A vending kiosk of 340 kg rolls on four castors. This part joins one castor to a corner of the welded steel base frame.

Datum: the frame's outer corner, seen from below.
- Two square tubes, 44.45 mm wide with 4 mm corner radii, run from the corner along both sides. Their undersides are flush.
- The castor's axis is 60 mm from both outer faces. Its top plate is 73 x 73 x 6 mm, with four 9 mm holes on a 58 mm square.
- The castor's screws are M8 x 14, entered from below.
- The wheel is 52 mm in diameter, stands 42 mm off the castor's axis and can point any way.
- On an uneven floor two castors carry everything: 1.7 kN each.
- Nothing may project past the frame's outer faces.
- Indoors, with wet cleaning of the floor.
- 800 a year.

Three of the castor's holes fall under the tubes and the fourth in the open corner, so a flat plate has to bridge both. I cut it from S235, which welds to the frame, as a 96 mm square with 8 mm corners. With its middle 60 mm from both outer faces, it laps each tube by about 32 mm and stays 12 mm inside those faces.

The castor can't sit in the plate's middle: pointing outwards, its wheel reaches 42 + 26 = 68 mm from the castor's axis, which would be 8 mm past the face. So the four holes lie 10 mm off the middle, towards the open corner along both sides. This puts the castor's axis 70 mm from the faces, and the wheel pointing outwards ends 2 mm inside them. The brief's 60 mm for the axis can't be kept with this wheel, so I ask the lead engineer to set all four castors at 70 mm in the frame's layout. The holes nearest the plate's edges keep 5 mm of steel beside them, and the castor's top plate ends 1.5 mm inside those edges. Three of the holes open at the tubes' inner edges, so the plate is welded to the tubes only along its own edges, where no bead runs into the threads.

As the worst case I take the wheel pointing away from one tube, and that tube carrying it all. From the start of the tube's corner radius the lever is about 72 mm, so 1.7 kN gives some 122 N m. A row of two holes lies there and leaves 80 mm of the width. A section 80 wide and 9.53 thick has a modulus of 1,211 mm³, hence about 101 MPa, well below the steel's 235.

The holes are tapped M8 in the plate itself, because no nut can be reached above the tubes. A 14 mm screw through the 6 mm castor plate engages 8 mm and ends short of the tube. The plate is laser cut, tapped and tumbled. Against the wet floor it is powder coated with the frame after welding, with its threads plugged.

The model, in CadQuery:

```python
"""Castor pad. The origin is the middle of its underside, 60 mm from both outer faces of the frame; x and y point away from those faces, z up to the tubes."""

import cadquery as cq

PAD = 9.53
CASTOR_HOLES = 58
CASTOR_PAD = 96
CASTOR_SHIFT = 10  # of the holes towards the open corner, so the wheel stays inside the frame's faces

result = (
    cq.Workplane("XY")
    .rect(CASTOR_PAD, CASTOR_PAD)
    .extrude(PAD)
    .edges("|Z")
    .fillet(8)
    .faces(">Z")
    .workplane(origin=(CASTOR_SHIFT, CASTOR_SHIFT, PAD))
    .rarray(CASTOR_HOLES, CASTOR_HOLES, 2, 2)
    .hole(8)
)
```
